Contractors fill a drone's spray tank through a wide neck, wearing gloves. This cap closes it. Heights are from the neck's base.

- Neck: flat rim at 19 mm, mouth 80 mm.
- Thread: right-hand, 102 mm over the crest, 97 mm at the root, pitch 6 mm, one and a half turns from 4.4 mm up.
- Bought sponge ring 89 x 78 x 3 mm, tight at 2.1 mm; this takes 140 N. It must stay in the cap.
- Bought breather valve for an 8 mm hole in a 3.8 mm wall, to let air in as the tank empties.
- Closed by hand with about 3.5 N m; tight when the aircraft tilts.
- Crop chemicals, sun, drops onto hard ground.
- The moulder has no unscrewing cores.
- 800 a year.

The thread is the hard part, since nothing in the mould can unscrew. I split it into four lengths of 40°, each under a slot in the cap's top. Steel reaching down through the slot forms the upper side of the thread and the core forms the lower side, so the mould opens straight. The slots lie outside the sponge ring and don't leak, though spray can get into the thread and has to be rinsed out.

Polypropylene resists the chemicals and survives drops. Sun makes the plain kind brittle, so the cap is moulded in a black, UV-stabilised grade. The top is 3 mm thick, the skirt about 2.5 mm, and the cap is 21 mm high.

A thin rib, 79 mm across and 4 mm deep, enters the neck's mouth. The ring is stretched over it, so it stays with the cap, centred on the rim.

Twelve rounded ribs bring the outside to 112 mm and give wet gloves a grip for the 3.5 N m. In the middle a low pad thickens the top to 3.8 mm round the 8 mm hole, so the breather snaps in firmly.

The part in CadQuery (millimetres):

```python
"""Filler cap."""

import math
import cadquery as cq

NECK_BORE = 80
NECK_L = 19
FILLER_THREAD = (102, 97)
THREAD_PITCH = 6
THREAD_START = 4.4
THREAD_FLANK = 15
THREAD_CREST = 1.2
THREAD_PLAY = 1
CAP_LUGS, CAP_LUG_SPAN = 4, 40  # a cap's thread is in four lengths, each moulded through a slot in its rim, so that no core unscrews
CAP_H = 21
CAP_WALL = 3
CAP_RIBS = 12
CAP_RIB = 2.5
VENT = 8
SEAL_TIGHT = 2.1
SEAL_RIB_H, SEAL_RIB_T = 4, 1.2  # height and thickness of the rib that enters the mouth; the sponge ring is stretched on it
CAP_DRAFT, VENT_SEAT = 0.36, CAP_WALL + 0.8


def polar(r, degrees):
    return (r * math.cos(math.radians(degrees)), r * math.sin(math.radians(degrees)))


def turned(profile):
    """A profile of (radius, z) revolved about z."""
    return cq.Workplane("XZ").polyline(profile).close().revolve(360, (0, 0, 0), (0, 1, 0))


def cones(d0, d1, spots, z0, z1):
    """Upright cones, d0 across at z0 and d1 at z1."""
    cone = cq.Solid.makeCone(d0 / 2, d1 / 2, z1 - z0)
    return cq.Workplane("XY", origin=(0, 0, z0)).pushPoints(spots).eachpoint(cone, True)


def sector(r0, r1, a0, a1, corner):
    """A window between two radii and two angles, with round corners."""
    middle = (a0 + a1) / 2
    return (
        cq.Sketch()
        .segment(polar(r0, a0), polar(r1, a0))
        .arc(polar(r1, a0), polar(r1, middle), polar(r1, a1))
        .segment(polar(r1, a1), polar(r0, a1))
        .arc(polar(r0, a1), polar(r0, middle), polar(r0, a0))
        .assemble()
        .vertices()
        .fillet(corner)
    )


def thread_ridge(foot, crest, z, starts, span):
    """Lengths of a right-hand ridge between two diameters, in degrees from where it crosses the x axis at z; its foot is sunk in the wall."""
    foot += math.copysign(1, foot - crest)
    wide = THREAD_CREST / 2 + abs(foot - crest) / 2 * math.tan(math.radians(THREAD_FLANK))
    section = [(foot / 2, z - wide), (crest / 2, z - THREAD_CREST / 2), (crest / 2, z + THREAD_CREST / 2), (foot / 2, z + wide)]
    path = cq.Wire.makeHelix(THREAD_PITCH, THREAD_PITCH * span / 360, crest / 2, cq.Vector(0, 0, z))
    length = cq.Workplane("XZ").polyline(section).close().sweep(path, isFrenet=True)
    return [length.rotate((0, 0, 0), (0, 0, 1), start).translate((0, 0, THREAD_PITCH * start / 360)) for start in starts]


CAP_LUG_ANGLES = [(k + 0.5) * 360 / CAP_LUGS for k in range(CAP_LUGS)]


def cap_thread_z(thread):
    """A cap's ridge starts half a turn after its neck's, and bears on that one's underside."""
    lap = (thread[0] - thread[1] - THREAD_PLAY) / 2 * math.tan(math.radians(THREAD_FLANK))
    return THREAD_START + THREAD_PITCH / 2 - THREAD_CREST - lap - NECK_L - SEAL_TIGHT


def cap_slots(thread):
    """From the middle of each length of thread up through the cap's top."""
    (crest, root), half = thread, CAP_LUG_SPAN / 2 + 2
    slots = []
    for a in CAP_LUG_ANGLES:
        z = cap_thread_z(thread) + THREAD_PITCH * a / 360
        window = sector(root / 2 + 0.3, (crest + THREAD_PLAY) / 2, a - half, a + half, 0.5)
        slots.append(cq.Workplane("XY", origin=(0, 0, z)).placeSketch(window).extrude(CAP_WALL + 1 - z, taper=-1))
    return slots


def cap_shell(thread, height, mouth):
    """A ribbed screw cap; its seal lies against z = 0, inside the slots, and its mouth points down."""
    crest, root = thread
    r, drop, rib = crest / 2 + CAP_WALL, height - CAP_WALL, (mouth - 1) / 2
    shell = turned([(0, CAP_WALL), (r - 1.4, CAP_WALL), (r - 0.4, CAP_WALL - 1), (r, -drop), (0, -drop)])
    spots = [polar(r - 0.4, k * 360 / CAP_RIBS) for k in range(CAP_RIBS)]
    shell = shell.union(cones(2 * CAP_RIB, 2 * CAP_RIB - 0.8, spots, -drop, CAP_WALL - 2))
    shell = shell.cut(cones(crest + THREAD_PLAY, crest + THREAD_PLAY - CAP_DRAFT, [(0, 0)], -drop, 0))
    for slot in cap_slots(thread):
        shell = shell.cut(slot)
    starts = [a - CAP_LUG_SPAN / 2 for a in CAP_LUG_ANGLES]
    for ridge in thread_ridge(crest + THREAD_PLAY, root + THREAD_PLAY, cap_thread_z(thread), starts, CAP_LUG_SPAN):
        shell = shell.union(ridge)
    return shell.union(
        turned([(rib, 0), (rib, 1 - SEAL_RIB_H), (rib - 0.3, -SEAL_RIB_H), (rib - SEAL_RIB_T + 0.1, -SEAL_RIB_H), (rib - SEAL_RIB_T, 0)])
    )


result = (
    cap_shell(FILLER_THREAD, CAP_H, NECK_BORE)
    .union(cones(32, 30, [(0, 0)], CAP_WALL, VENT_SEAT))
    .cut(cq.Workplane("XY").circle(VENT / 2).extrude(VENT_SEAT))
)
```
